Eighty-five of these sheets and one end sheet make the 43 mm iron stack of a two-phase stepper motor, 0.5 mm each, so 8.5 million are needed a year. Measured from the motor's axis, a rotor of 25.85 mm diameter turns inside with a gap of 0.075 mm. It has 50 teeth, 0.6 mm wide at the rim, and must move in steps of 1.8° and hold 0.71 N m.

Eight coils, evenly spaced, are wound onto the finished stack by a nozzle that lays 0.4 mm wire. Each coil needs its own iron pole. End covers centre on corners of 51 mm diameter within a 42 mm square, and M3 screws pass through on a 31 mm square. The field changes at up to 500 Hz. The stack must hold together while it is ground and wound.

Electrical steel in 0.5 mm sheets keeps eddy losses down at 500 Hz, and at millions a year a progressive die is the only sensible tool.

The bore is 26 mm, finished by grinding the stack. The 51 mm corners are ground in the same holding, so that the end covers centre the rotor in the bore. The model shows the ground sizes, so the die must leave stock on both, 0.01 to 0.02 mm a side. Each of the eight poles ends in six teeth at 7.2°, the rotor's own pitch, with 0.6 mm faces to match; the slot mouths trim the outer two to 0.57 mm. Poles 45° apart are then 6.25 pitches apart, and the quarter left over gives the 1.8° step.

A pole is 4.2 mm wide. Its coil's flux splits two ways behind it, so the yoke needs about half that, and I make it 2 mm. The slots' outer walls form an octagon, which keeps the yoke even along the flat sides. Mouths 1.5 mm wide let the nozzle in.

Eight half-sheared pegs, 0.25 mm high, lock into the next sheet's 1.2 mm pits. They sit beside the 3.4 mm screw holes, in the broad iron of the corners.

The model, in build123d:

```python
"""Stator sheet."""

from math import cos, radians, sin
from build123d import *

frame = 42
stack_corner_d = 51
stack_corner_r = 3
hole_pitch = 31
clearance_d = 3.4  # M3
sheet = 0.5  # strip ordered to +-0.005, so the stack is 43 +-0.45
bore_d = 26
poles = 8
pole_angle = 360 / poles
pole_w = 4.2
yoke = 2
slot_back = frame / 2 - yoke
shoe_back = 14.35
slot_r = 0.5
pole_teeth = 6
pole_tooth_angle = 7.2
tooth_w = 0.6
pole_tooth_depth = 0.5
gap_root_w = 0.7
gap_over = 0.05  # the gap's punch overruns the bore, into stock later ground off the rotor's sheet, which is cut from inside this one
mouth_w = 1.5
dimple_d = 1.2  # half-sheared interlock
peg_d = dimple_d + 0.02  # as swollen in the next sheet's pit
dimple_h = 0.25
stator_dimple = (18.2, 11.6)
screw_places = [(sx * hole_pitch / 2, sy * hole_pitch / 2) for sx, sy in ((1, 1), (-1, 1), (-1, -1), (1, -1))]
stator_dimples = [(sx * x, sy * y) for x, y in (stator_dimple, stator_dimple[::-1]) for sx in (1, -1) for sy in (1, -1)]
pole_gap_places = [Rot(0, 0, p * pole_angle + (k - (pole_teeth - 2) / 2) * pole_tooth_angle) * Pos(bore_d / 2, 0) for p in range(poles) for k in range(pole_teeth - 1)]
pole_gap_w = radians(pole_tooth_angle) * bore_d / 2 - tooth_w
UP = (Align.CENTER, Align.CENTER, Align.MIN)


def turned(x, y, angle):
    a = radians(angle)
    return (x * cos(a) - y * sin(a), x * sin(a) + y * cos(a))


def square_outline(corner_d, corner_r):
    """The frame's square with its corners cut back to a circle."""
    with BuildSketch() as outline:
        Rectangle(frame, frame)
        Circle(corner_d / 2, mode=Mode.INTERSECT)
        fillet(outline.vertices(), corner_r)
    return outline.sketch


def slot_outline(inset=0.0, corner_r=slot_r):
    """A winding slot without its mouth, centred on +X."""
    half = pole_angle / 2
    side, back, shoe = pole_w / 2 + inset, slot_back - inset, shoe_back + inset
    root = turned((shoe - side * sin(radians(half))) / cos(radians(half)), side, -half)
    heel = turned(back, side, -half)
    with BuildSketch() as outline:
        Polygon(root, heel, (back / cos(radians(half)), 0), (heel[0], -heel[1]), (root[0], -root[1]), align=None)
        fillet(outline.vertices(), corner_r)
    return outline.sketch


def tooth_gap(width, depth, over):
    """The gap between two teeth: open at x = 0, narrowing toward its root at x = depth."""
    flare = (width - gap_root_w) / 2 / depth
    with BuildSketch() as gap:
        Polygon((-over, -width / 2 - over * flare), (depth, -gap_root_w / 2), (depth, gap_root_w / 2), (-over, width / 2 + over * flare), align=None)
    return gap.sketch


def stator_outline():
    with BuildSketch() as outline:
        add(square_outline(stack_corner_d, stack_corner_r))
        Circle(bore_d / 2, mode=Mode.SUBTRACT)
        with PolarLocations(0, poles, pole_angle / 2):
            add(slot_outline(), mode=Mode.SUBTRACT)
        with PolarLocations(bore_d / 2, poles, pole_angle / 2):
            Rectangle(3, mouth_w, mode=Mode.SUBTRACT)
        with Locations(*pole_gap_places):
            add(tooth_gap(pole_gap_w, pole_tooth_depth, gap_over), mode=Mode.SUBTRACT)
        with Locations(*screw_places):
            Circle(clearance_d / 2, mode=Mode.SUBTRACT)
    return outline.sketch


outline = stator_outline()
dimples = stator_dimples
last = False

with BuildPart() as part:
    extrude(outline, sheet)
    with Locations(*dimples):
        Cylinder(dimple_d / 2, sheet if last else dimple_h, align=UP, mode=Mode.SUBTRACT)
    if not last:
        with Locations(*[(x, y, sheet) for x, y in dimples]):
            Cylinder(peg_d / 2, dimple_h, align=UP)

result = part.part
```
